A servo motor turns a robot's base axis through this pinion. All heights are measured down from the motor's mounting face.

- Motor shaft: 35 mm, from 12 to 79 mm, with a 10 x 8 mm key and an M12 thread in its end.
- Needle bearing without an inner ring, for a 60 mm raceway: from 102 to 127 mm.
- Mating gear: module 2.5, 116 teeth, 20° pressure angle, from 163 to 193 mm, its axis 170 mm away. Backlash 0.08 mm.
- Below 131 mm the pinion runs in a bore of 59 mm, open toward the gear and ending at 199 mm.
- Torque is 60 N m at peak, in both directions, at about 3,000 rpm.
- The motor's shaft must not carry the overhung tooth force alone.
- Motor and pinion lift out together, through the bearing.
- Runs in grease. 200 needed each year.

The centre distance and the mating gear leave 20 teeth, on a 50 mm pitch circle. At 60 N m the tooth force is 2,400 N, or 2,550 N along the line of action. It acts 178 mm below the motor's face and would bend the shaft there with 455 N m. So the pinion has a raceway of its own, 60 mm across, in the needle bearing.

The teeth are 55 mm over their tips, less than the raceway, and so pass through the bearing. They are 34 mm wide and overlap the gear by 2 mm at each end. A 42 mm neck, below the 43.75 mm root, gives the hob its run-out; it bends at about 17 MPa.

When the pinion goes in, the raceway's lower edge meets the needles first. A sharp edge there can damage them. So it has a 15° lead-in, 1.5 mm long, which takes 0.4 mm off the radius and ends 0.5 mm below the bearing. After grinding, the lead-in is polished into the raceway.

The upper end is a keyed socket for the shaft, with a 44 mm relief where the slotting tool ends. An M12 bolt through the middle draws the pinion on, its head sunk in the lower end.

It is turned and hobbed in 16MnCr5, case-hardened, and ground on flanks, bore and raceway.

The part in CadQuery (millimetres):

```python
"""J1 pinion, which turns the base axis.

z = 0 is its lower end, 195 mm below the motor's mounting face, and z points up to the motor.
GEAR_START, GEAR_END, TUB_UNDER, J1_MOTOR_SEAT (the motor's face) and PINION_NEEDLES_AT are heights above the robot's floor.
"""

import math
import cadquery as cq

EDGE = 0.5  # chamfer of turned corners
PLAY = 0.04  # of a spigot or running fit, on the diameter
JOURNAL = 0.01  # of the needles' raceway under its nominal size, on the diameter (h5)
BACKLASH = 0.08
M12_CLEAR, M12_SINK = 13.5, 20  # clearance hole and counterbore


def polar(radius, angle):
    return radius * math.cos(math.radians(angle)), radius * math.sin(math.radians(angle))


KEY_WIDTH, KEY_HUB = 10, 3.3  # DIN 6885 A; its depth in the hub
MOTOR_SHAFT, MOTOR_SHOULDER = 35, 12
NEEDLES_BORE, NEEDLES_WIDTH = 60, 25


def flank(module, teeth, backlash=BACKLASH):
    """(radius, half the tooth's angle) at the root, base, middle and tip of a 20 degree involute tooth."""
    pitch, pressure = module * teeth / 2, math.radians(20)
    base, root, tip = pitch * math.cos(pressure), pitch - 1.25 * module, pitch + module

    def half(r):
        rolled = math.acos(min(base / r, 1))
        return math.degrees((math.pi * module - backlash) / (4 * pitch) + math.tan(pressure) - pressure - math.tan(rolled) + rolled)

    low = max(base, root + 0.3 * module)
    return [(root, half(low) + math.degrees(0.15 * module / root)), *[(r, half(r)) for r in (low, (low + tip) / 2, tip)]]


def cut_teeth(body, module, teeth, width):
    """Cuts the gaps of a spur gear; a tooth stands on +x."""
    step, side = 360 / teeth, flank(module, teeth)
    near, far = [polar(r, a) for r, a in side], [polar(r, step - a) for r, a in side]
    gap = (
        cq.Workplane("XY")
        .moveTo(*far[0])
        .lineTo(*near[0])
        .lineTo(*near[1])
        .threePointArc(near[2], near[3])
        .lineTo(*polar(side[-1][0] + 2, step / 2))
        .lineTo(*far[3])
        .threePointArc(far[2], far[1])
        .close()
        .extrude(width)
    )
    for k in range(teeth):
        body = body.cut(gap.rotate((0, 0, 0), (0, 0, 1), k * step))
    return body


GEAR_MODULE, GEAR_TEETH, GEAR_START, GEAR_END = 2.5, 20, 224, 258
TUB_UNDER = 291
J1_MOTOR_SEAT = 419
PINION_NEEDLES_AT = TUB_UNDER + 1  # the needle bearing's lower end

GEAR_WIDTH = GEAR_END - GEAR_START
J1_PINION_LENGTH = J1_MOTOR_SEAT - MOTOR_SHOULDER - GEAR_START
J1_SOCKET = 69
J1_JOURNAL_AT, J1_JOURNAL = PINION_NEEDLES_AT - 2 - GEAR_START, NEEDLES_WIDTH + 6  # the needles run on it, and take the tooth force off the motor's shaft
J1_LEAD_IN = 1.5, 15  # length and angle, on the raceway's lower edge, which meets the needles first; polished into the raceway after grinding

tip = GEAR_MODULE * (GEAR_TEETH + 2) / 2
raceway = (NEEDLES_BORE - JOURNAL) / 2
journal_end = J1_JOURNAL_AT + J1_JOURNAL
lean = J1_LEAD_IN[0] * math.tan(math.radians(J1_LEAD_IN[1]))
sink, clear = M12_SINK / 2, M12_CLEAR / 2
socket = (MOTOR_SHAFT + PLAY) / 2
socket_at = J1_PINION_LENGTH - J1_SOCKET

# (radius, z) corners, up the outside and down the bore
outer = [
    (tip - EDGE, 0),
    (tip, EDGE),
    (tip, GEAR_WIDTH),
    (21, GEAR_WIDTH),
    (21, J1_JOURNAL_AT),
    (raceway - lean, J1_JOURNAL_AT),
    (raceway, J1_JOURNAL_AT + J1_LEAD_IN[0]),
    (raceway, journal_end - EDGE),
    (raceway - EDGE, journal_end),
    (27, journal_end),
    (27, J1_PINION_LENGTH - EDGE),
    (27 - EDGE, J1_PINION_LENGTH),
]
inner = [
    (socket + EDGE, J1_PINION_LENGTH),
    (socket, J1_PINION_LENGTH - EDGE),
    (socket, socket_at),
    (22, socket_at),
    (22, socket_at - 10),
    (clear, socket_at - 10),
    (clear, 14 + EDGE),
    (clear + EDGE, 14),
    (sink, 14),
    (sink, EDGE),
    (sink + EDGE, 0),
]
piece = cq.Workplane("XZ").polyline(outer + inner).close().revolve(360, (0, 0), (0, 1))

piece = cut_teeth(piece, GEAR_MODULE, GEAR_TEETH, GEAR_WIDTH)

# A keyway on the +x side of the socket
keyway = cq.Workplane("XY", origin=(0, 0, socket_at - 1)).box(
    MOTOR_SHAFT / 2 + KEY_HUB, KEY_WIDTH, J1_SOCKET + 1, centered=(False, True, False)
)

result = piece.cut(keyway)
```
